- A caliper's setting nut has two sprung jaws. This washer sits between the jaws and the caliper's leg, and the leg's push must make it shut the jaws on the screw.
- Leg side: a 90° countersink, 5.8 mm across, in an edge 4.8 mm thick. The screw's axis tilts between 2° and 26° from the countersink's axis.
- Screw: M3, passing through. When the jaws are open, it should be able to drop sideways into one jaw's thread.
- Jaws: their nose is 5.2 mm across when shut and 6.55 mm when open, and will be cut to the taper chosen here. Each presses outward with about 1 N. The open nose must stay captive.
- Push from the leg: 4.5 N at least, 384 N when forced.
- It must let go by itself even when dry, up to a friction of 0.5.
- 3,000 a year, in oil and chips.

The taper settles this part. A half-angle of 28° lets go at any friction below tan 28° = 0.53. Oiled, it shuts two jaws of 1 N with about 2 × tan 35° = 1.4 N, well under the 4.5 N available.

The hollow widens to 6.7 mm and then runs straight to the mouth, so the open nose at 6.55 mm stays inside while the washer is on it. The wall holds it only sideways: with the leg squeezed well clear, the loose washer can slide off the nose along the screw. The chamfered mouth, 7.3 mm across, leads the nose back in when the leg returns, even with the washer 0.3 mm off centre (6.55 + 2 × 0.3 = 7.15 mm). But as drawn the open nose is not captive along the screw, and that need is missed. The mouth must get a lip 6 mm across, and the jaws a neck of 4.5 mm, from close behind the nose to past the mouth. The shut nose, 5.2 mm, then passes the lip; the open one, 6.55 mm, catches behind it, while the open neck clears it (4.5 + 6.55 − 5.2 = 5.85 mm).

Toward the leg, the washer has a ball nose of 3.2 mm radius, which turns and rocks in the countersink. It touches 45° from the countersink's axis. At 26° of tilt the far side touches 71° from the washer's own axis, and the ball face reaches 73°.

The bore is 3.6 mm, so an M3 screw can sink 0.3 mm to one side into a jaw's thread.

It is turned from C45 bar with hollow and nose in one chucking, which keeps them concentric. It is then hardened to about 48 HRC against wear, and blackened.

The part in CadQuery (millimetres):

```python
"""Cone washer."""

from math import acos, atan2, cos, hypot, radians, sin, tan
import cadquery as cq

NOSE_R, WASHER_D, BAND_FROM, WASHER_END = 3.2, 7.7, 1.6, 3.4
BORE_D = 3.6  # lets the screw sink into an open jaw's thread, which holds the nut while the washer shuts it
CUP_D, CUP_ANGLE, CUP_FLOOR = 6.7, 28, -1.5  # shuts the jaws under the leg's push, too steep to stick even when dry
EDGE = 0.3  # chamfers


def cup_z(d):
    """Height at which the hollow's taper has this diameter."""
    return CUP_FLOOR + (d - BORE_D) / 2 / tan(radians(CUP_ANGLE))


def cup_profile():
    """Radius and height of the washer's hollow, from its mouth to its bore."""
    return [(CUP_D / 2 + EDGE, WASHER_END), (CUP_D / 2, WASHER_END - EDGE), (CUP_D / 2, cup_z(CUP_D)), (BORE_D / 2, CUP_FLOOR)]


def on_nose(angle):
    """Point of the nose's arc at this angle, in radians."""
    return (NOSE_R * cos(angle), NOSE_R * sin(angle))


band = (WASHER_D / 2, BAND_FROM)
tangent = atan2(band[1], band[0]) - acos(NOSE_R / hypot(*band))
bore = -acos(BORE_D / 2 / NOSE_R)

result = (
    cq.Workplane("XZ")
    .moveTo(*on_nose(bore))
    .threePointArc(on_nose((bore + tangent) / 2), on_nose(tangent))
    .polyline([band, (WASHER_D / 2, WASHER_END), *cup_profile()], includeCurrent=True)
    .close()
    .revolve(360, (0, 0), (0, 1))
)
```
